Design the underside cover of a folding 249 g camera drone, 50,000 a year. It closes the bay of the main circuit board. Datum: x from the centreline, y aft of the front rotor line, z above ground, in mm.

- Joins the frame at z = 18, from y = -1 to 112, flush with its sides, which are 49 mm apart at the front and 42 mm at the back. The camera mount swings just ahead of it.
- 1.4 x 5 mm screws at (±12.5, 15) and (±12.5, 89.5) enter posts or board at z = 15.2.
- The board's underside lies at z = 15.2, from y = 23 to 110.7 and x = -16 to 16. Pegs on the frame back it from above at (±14.2, 29), and the cover holds it up against them.
- Heat sink fins end at z = 9.25, y = 49.5 to 84.5, and shed 2 W by moving air.
- Three 4 mm sensor barrels, 6 mm apart at y = 88, look down from z = 8.4.
- At the back: a USB-C socket at x = 7.5 (plug grip 12.35 x 6.5) and a push-push microSD card at x = -6.5, both under the board.
- Folded, the drone rests partly on this cover at y = 15, with the table at z = 2.4 there.

The cover is a shallow tray, injection moulded in PC-ABS with 0.95 mm walls and parted at its rim. Its floor lies at z = 8, which leaves 0.3 mm under the fins. The front rakes back from the camera mount.

Screw heads sink into wells that rise to z = 13.8, so a 5 mm screw still has a 1.4 mm seat under it and a good grip above. Inside corners are rounded to 0.5 mm.

Four slots of 26 x 3 mm lie across the fins, with five small slots in the raked front and five more near the back, so air can pass along the sink. The sensor holes are 4.5 mm.

A slide from behind forms both ports. The USB one is 12.5 x 6.6 mm, for the plug's grip, and the card's is as wide, for a fingertip.

Two feet reach z = 2.4. Each spreads from a 4 mm sole to a 10 mm root, which stiffens it fore and aft. Two pegs support the board's underside.

CAD program (FreeCAD, mm):

```python
"""Belly cover."""

import FreeCAD as App
import Part
from FreeCAD import Vector
from math import hypot, radians, sqrt, tan

WALL = 0.95
DRAFT = 0.8
CORNER = 0.5  # radius of inside corners, half the wall
SIDES = (1, -1)  # right, left
SCREW_CLEAR = 1.6
CHIN = 29.5
KEEL = 18
BELLY = 8
BAY_END = -1
TAIL = 113
BODY_ROWS = [
    (-40, 15.5, 44.2, 9, 44.7, 0.05, -38.4, 14.5),
    (-39, 18.5, 44.6, 11, 45.3, 0.05, -37.7, 17),
    (-36.5, 21.5, 45.2, 13, 46.4, 0.08, -35.6, 19.5),
    (-31, 26, 46.5, 16, 48.3, 0.1, -30.7, 22.7),
    (-24, 29.2, 48.4, 17.8, 50.4, 0.12, -24, 24.6),
    (-17, 29.6, 49.8, 18.3, 52.4, 0.15, -17, 24.9),
    (0, 27.7, 52.3, 18.4, 55.7, 0.7, 0, 24.7),
    (20, 25.5, 54.6, 18.2, 58.2, 0.8, 20, 24.4),
    (48, 24.6, 57, 17.2, 60.6, 0.8, 48, 23.8),
    (68, 23.6, 56.8, 16, 61.3, 0.8, 68, 23.1),
    (84, 23.6, 53, 15, 58.5, 0.8, 84, 23.1),
    (98, 23.4, 45, 13.5, 51.2, 0.8, 98, 22.9),
    (108, 22.9, 44.5, 12.5, 48, 0.6, 107.8, 22.4),
    (TAIL, 21.8, 44.5, 12.5, 47.2, 0.3, TAIL - 0.5, 21.4),
]
FLANK_DRAFT = 1.2
BELLY_SCREWS = [(12.5, 15), (12.5, 89.5)]
BELLY_TUCK, BELLY_RAKE = 5.2, 9
BELLY_VENTS, BELLY_INLETS, OUTLET_Y = (58, 66, 74, 82), (-10, -5, 0, 5, 10), 97
SKID_AT, SKID_L, SKID_T = (7, 15, 2.4), 4, 1.4  # folded, it stands on two belly feet and the front legs
SENSOR_Y, SENSOR_PITCH, SENSOR_D = 88, 6, 4
USB_X, CARD_X = 7.5, -6.5
MAIN_Z = 15.2
MAIN_REST = (14.2, 29)
REST_D = 1.8
WELL_TOP = MAIN_Z - 1.4


def slope(angle):
    return tan(radians(angle))


def pairs(points):
    """Each point on the right and on the left."""
    return [(side * x, *rest) for x, *rest in points for side in SIDES]


def oblong(u0, u1, v0, v1, radius):
    """A rectangle with round corners, in the XY plane."""
    k = radius * (1 - sqrt(0.5))
    lines = [
        (Vector(u0 + radius, v0), Vector(u1 - radius, v0)),
        (Vector(u1, v0 + radius), Vector(u1, v1 - radius)),
        (Vector(u1 - radius, v1), Vector(u0 + radius, v1)),
        (Vector(u0, v1 - radius), Vector(u0, v0 + radius)),
    ]
    middles = [Vector(u1 - k, v0 + k), Vector(u1 - k, v1 - k), Vector(u0 + k, v1 - k), Vector(u0 + k, v0 + k)]
    edges = []
    for (start, end), middle, (after, _) in zip(lines, middles, lines[1:] + lines[:1]):
        edges += [Part.LineSegment(start, end).toShape(), Part.Arc(end, middle, after).toShape()]
    return Part.Wire(edges)


def post(d, points, start, end, draft=DRAFT):
    """Round bosses that narrow toward their end."""
    length, way = abs(end - start), Vector(0, 0, 1 if end > start else -1)
    if not draft:
        return [Part.makeCylinder(d / 2, length, Vector(x, y, start), way) for x, y in points]
    return [Part.makeCone(d / 2, d / 2 - length * slope(draft), length, Vector(x, y, start), way) for x, y in points]


def slot(length, width, x, y, angle=0):
    """A cutter for a slot through the belly, which narrows upward."""
    reach, rise = (length - width) / 2, KEEL - BELLY + 1
    sections = []
    for z, r in ((0, width / 2), (rise, width / 2 - rise * slope(DRAFT))):
        a, b, c, d = Vector(-reach, -r, z), Vector(reach, -r, z), Vector(reach, r, z), Vector(-reach, r, z)
        sections.append(Part.Wire([
            Part.LineSegment(a, b).toShape(),
            Part.Arc(b, Vector(reach + r, 0, z), c).toShape(),
            Part.LineSegment(c, d).toShape(),
            Part.Arc(d, Vector(-reach - r, 0, z), a).toShape(),
        ]))
    solid = Part.makeLoft(sections, True, True)
    solid.rotate(Vector(0, 0, 0), Vector(0, 0, 1), angle)
    solid.translate(Vector(x, y, BELLY - 1))
    return solid


def stations(count=44):
    """BODY_ROWS at closer steps, on curves that never overshoot them."""
    steps = [hypot(b[0] - a[0], b[1] - a[1]) ** 0.7 for a, b in zip(BODY_ROWS, BODY_ROWS[1:])]
    rates = [[(v - u) / step for u, v in zip(a, b)] for a, b, step in zip(BODY_ROWS, BODY_ROWS[1:], steps)]
    slopes = [rates[0], *([2 * p * q / (p + q) if p * q > 0 else 0 for p, q in zip(a, b)] for a, b in zip(rates, rates[1:])), rates[-1]]
    rows = []
    for i in range(count):
        run, k = i * sum(steps) / (count - 1), 0
        while k < len(steps) - 1 and run > steps[k]:
            run, k = run - steps[k], k + 1
        t, h = run / steps[k], steps[k]
        rows.append([(1 + 2 * t) * (1 - t) ** 2 * a + t * (1 - t) ** 2 * h * p + t * t * (3 - 2 * t) * b + t * t * (t - 1) * h * q
                     for a, b, p, q in zip(BODY_ROWS[k], BODY_ROWS[k + 1], slopes[k], slopes[k + 1])])
    return rows


def neighbours(rows):
    return zip([rows[0], *rows[:-1]], rows, [*rows[1:], rows[-1]])


def flank_points(share, inset):
    """The right flank in plan, between chin (share 0) and seam (1), set in by inset."""
    points = [Vector(row[7] + share * (row[1] - row[7]), row[6] + share * (row[0] - row[6]), 0) for row in stations()]
    front, back = points[0].y + inset, points[-1].y - inset
    points = [point + Vector(0, 0, 1).cross((after - before).normalize()) * inset for before, point, after in neighbours(points)]
    return [(point.x, point.y + (front - points[0].y) * max(1 - k / 3, 0) + (back - points[-1].y) * max(1 - (len(points) - 1 - k) / 3, 0)) for k, point in enumerate(points)]


def waterline(points, z):
    right, left = ([Vector(side * x, y, z) for x, y in points] for side in SIDES)
    left.reverse()
    steps = [float(k) for k in range(len(points))]
    flanks = []
    for side in (right, left):
        curve = Part.BSplineCurve()
        curve.interpolate(Points=side, Parameters=steps)
        flanks.append(curve.toShape())
    return Part.Wire([flanks[0], Part.makeLine(right[-1], left[0]), flanks[1], Part.makeLine(left[-1], right[0])])


def keel_half(y):
    """Half the body's width at the keel."""
    points = flank_points(0, (CHIN - KEEL) * slope(FLANK_DRAFT))
    (x0, y0), (x1, y1) = next(((a, b) for a, b in zip(points, points[1:]) if b[1] >= y), points[-2:])
    return x0 + (x1 - x0) * (y - y0) / (y1 - y0)


def belly(wall=0.0):
    """The body below the keel; its front is raked behind the gimbal."""
    sections = []
    for z, share in ((BELLY + wall, 1 - 0.13 * wall), ((BELLY + KEEL) / 2, 0.4), (KEEL, 0)):
        front, back = BAY_END + share * BELLY_RAKE + 1.5 * wall, TAIL - 0.75 - share - 1.03 * wall
        ys = [front + (back - front) * k / 24 for k in range(25)]
        sections.append(waterline([(keel_half(y) - share * BELLY_TUCK - 1.22 * wall, y) for y in ys], z))
    return Part.makeLoft(sections, True, False, False, 8)


def belly_ports():
    """For a USB-C plug, whose grip is 12.35 x 6.5 at most, and for a fingertip on the microSD card, 11 x 1, which a push ejects by 4."""
    return [oblong(USB_X - 6.25, USB_X + 6.25, MAIN_Z - 5, MAIN_Z + 1.6, 2.5), oblong(CARD_X - 6.25, CARD_X + 6.25, MAIN_Z - 4.5, KEEL + 2.5, 2)]


wells = pairs(BELLY_SCREWS)
floor = BELLY + WALL

# The room inside, with its floor edges and upright corners rounded
room = belly(WALL).cut(post(5, wells, MAIN_Z, BELLY, -DRAFT))
room = room.makeFillet(CORNER, [
    e for e in room.Edges
    if any(abs(v.Z - floor) < 0.01 for v in e.Vertexes) and not any(abs(v.Z - MAIN_Z) < 0.01 for v in e.Vertexes)
])

part = belly()
part = part.makeFillet(1.5, [e for e in part.Edges if e.CenterOfMass.z < BELLY + 0.01])
part = part.cut(room)

# Rests for the main board, and skids
rests = pairs([MAIN_REST])
x, y, z = SKID_AT
sections = []
for height, t, run in ((z, SKID_T - 0.2, SKID_L), (BELLY, SKID_T, 2.5 * SKID_L)):
    section = oblong(-t / 2, t / 2, -run / 2, run / 2, 0.5)
    section.translate(Vector(x, y, height))
    sections.append(section)
skid = Part.makeLoft(sections, True, True)
part = part.fuse(post(REST_D, rests, floor, MAIN_Z) + [skid, skid.mirror(Vector(0, 0, 0), Vector(1, 0, 0))])

# Inside corners at the feet of the rests and the roots of the skids
corners = []
for e in part.Edges:
    c = e.CenterOfMass
    at_rest = any((c - Vector(u, v, floor)).Length < 0.1 for u, v in rests)
    at_skid = abs(c.z - BELLY) < 0.01 and abs(abs(c.x) - x) < SKID_T and abs(c.y - y) < 1.25 * SKID_L + 0.1
    if at_rest or at_skid:
        corners.append(e)
part = part.makeFillet(CORNER, corners)

# Screw wells
part = part.cut(post(3.25, wells, BELLY, WELL_TOP))
part = part.cut(post(SCREW_CLEAR, wells, WELL_TOP, MAIN_Z, 0))

# Vents, inlets, outlets and sensors
openings = [slot(26, 3, 0, v) for v in BELLY_VENTS]
openings += [slot(4.4, 2.6, u, BAY_END + 5.2, 90) for u in BELLY_INLETS]
openings += [slot(8, 2.6, u, OUTLET_Y, 90) for u in BELLY_INLETS]
openings += post(SENSOR_D + 0.5, [(k * SENSOR_PITCH, SENSOR_Y) for k in (-1, 0, 1)], BELLY - 1, KEEL)
part = part.cut(openings)

for port in belly_ports():
    port.rotate(Vector(0, 0, 0), Vector(1, 0, 0), 90)
    port.translate(Vector(0, TAIL - 5, 0))
    part = part.cut(Part.Face(port).extrude(Vector(0, 5, 0)))

result = part
Part.show(result)
```
